- Links a robot's driven centre wheel to an end wheel by a toothed belt, at 1:1. Eight a year.
- Belt: HTD, 5 mm pitch, 15 mm wide, 131 teeth, on centres of 222.5 mm.
- It is screwed to a wheel's boss, 56.5 mm across, with six holes on a 47.6 mm circle for 4.8 x 32 mm tapping screws.
- On some wheels a metal hub lies on the other face: a flange 56.5 mm across and 3 mm thick, on the same six screws, with a 28.5 mm body that passes through into the wheel.
- From the boss's face to the frame rail there are 24.4 mm; hub nose and bearing need the last 8.4 mm round the shaft.
- Torque: up to 17 N m, where the tyre slips, at 380 rpm.
- Carpet dust, no oil.

Belt and centres leave one tooth count: 131 - 2 x 222.5 / 5 = 42. At 17 N m the belt pulls 17 / 0.0334 = 510 N, spread over 21 teeth, about 24 N each. Nylon carries that, and for eight pieces printing needs no tooling. I print in PA12 with the axis upright, so the grooves come out true.

The flanges leave 16 mm for the 15 mm belt and stand 3 mm above the teeth. Overall the pulley is 19 mm wide.

Each face has a recess 3 mm deep and 56.9 mm across. One drops over the wheel's boss, the other takes the hub's flange flush, and together they save 6 mm across a narrow lane. Since both faces are alike, one pulley fits every place.

The 28.9 mm bore clears the hub's body. The six holes are 5.3 mm, through a 13 mm web, so the screws grip only in the wheel.

The model, in FreeCAD:

```python
"""Pulley. Flanged, about its middle plane; each face is recessed for a hub or a wheel's boss."""

import math
import FreeCAD as App
import Part
from FreeCAD import Vector

THROUGH = 1000
EDGE = 0.5
M5_HOLE = 5.3
BOLT_CIRCLE = 47.6
BELT_PITCH = 5
BELT_CORD = 0.57
GROOVE_R, GROOVE_DEPTH, GROOVE_FLARE, GROOVE_LIP = 1.6, 2.2, 6, 0.45  # the HTD 5M groove
PULLEY_TEETH = 42
PULLEY_W, PULLEY_RIM, PULLEY_LIP, RECESS, RECESS_D, PULLEY_BORE = 19, 1.5, 3, 3, 56.9, 28.9
ACROSS = (-1, 1)


def ring_of(count, diameter, start=0, centre=(0, 0)):
    """Evenly spaced points on a bolt circle."""
    turns = [math.radians(start + 360 * k / count) for k in range(count)]
    return [(centre[0] + diameter / 2 * math.cos(a), centre[1] + diameter / 2 * math.sin(a)) for a in turns]


def holes(spots, d):
    """Round through holes along Z, as a list of cutters."""
    return [Part.makeCylinder(d / 2, 2 * THROUGH, Vector(x, y, -THROUGH)) for x, y in spots]


def pulley_radius(teeth):
    return teeth * BELT_PITCH / 2 / math.pi - BELT_CORD


def grooved(teeth):
    """A pulley's section: round-bottomed grooves whose flanks flare to rounded lips."""
    r = pulley_radius(teeth)
    floor = Vector(r - GROOVE_DEPTH + GROOVE_R, 0, 0)
    flare = math.radians(GROOVE_FLARE)
    along = Vector(math.cos(flare), math.sin(flare), 0)
    normal = Vector(-math.sin(flare), math.cos(flare), 0)

    # The lip's centre lies GROOVE_LIP inside both the flank and the outer circle
    base = floor + normal * (GROOVE_R + GROOVE_LIP)
    b = base.dot(along)
    t = -b + math.sqrt(b**2 - base.dot(base) + (r - GROOVE_LIP) ** 2)
    lip = base + along * t
    outward = lip * (1 / lip.Length)
    middle = outward - normal
    middle.normalize()

    foot = floor + normal * GROOVE_R
    flank_end = lip - normal * GROOVE_LIP
    lip_middle = lip + middle * GROOVE_LIP
    tip = outward * r
    root = floor - Vector(GROOVE_R, 0, 0)
    land = Vector(r * math.cos(math.pi / teeth), r * math.sin(math.pi / teeth), 0)

    def mirrored(p):
        return Vector(p.x, -p.y, 0)

    edges = []
    for k in range(teeth):
        turn = App.Rotation(Vector(0, 0, 1), 360 * k / teeth)
        onward = App.Rotation(Vector(0, 0, 1), 360 * ((k + 1) % teeth) / teeth)
        points = [mirrored(p) for p in (tip, lip_middle, flank_end, foot)]
        points += [root, foot, flank_end, lip_middle, tip, land]
        p = [turn.multVec(point) for point in points]
        edges += [
            Part.Arc(p[0], p[1], p[2]).toShape(),
            Part.LineSegment(p[2], p[3]).toShape(),
            Part.Arc(p[3], p[4], p[5]).toShape(),
            Part.LineSegment(p[5], p[6]).toShape(),
            Part.Arc(p[6], p[7], p[8]).toShape(),
            Part.Arc(p[8], p[9], onward.multVec(mirrored(tip))).toShape(),
        ]
    return Part.Face(Part.Wire(edges))


r = pulley_radius(PULLEY_TEETH)
section = grooved(PULLEY_TEETH)
section.translate(Vector(0, 0, -PULLEY_W / 2))
wheel = section.extrude(Vector(0, 0, PULLEY_W))

flanges = []
cutters = []
for side in ACROSS:
    face = Vector(0, 0, side * PULLEY_W / 2)
    inward = Vector(0, 0, -side)
    flanges.append(Part.makeCylinder(r + PULLEY_LIP, PULLEY_RIM, face, inward))
    cutters.append(Part.makeCylinder(RECESS_D / 2, RECESS, face, inward))
    cutters.append(Part.makeCone(RECESS_D / 2 + EDGE, RECESS_D / 2, EDGE, face, inward))
cutters += holes([(0, 0)], PULLEY_BORE)
cutters += holes(ring_of(6, BOLT_CIRCLE), M5_HOLE)

wheel = wheel.multiFuse(flanges).removeSplitter()
for cutter in cutters:
    wheel = wheel.cut(cutter)

result = wheel.removeSplitter()
Part.show(result)
```
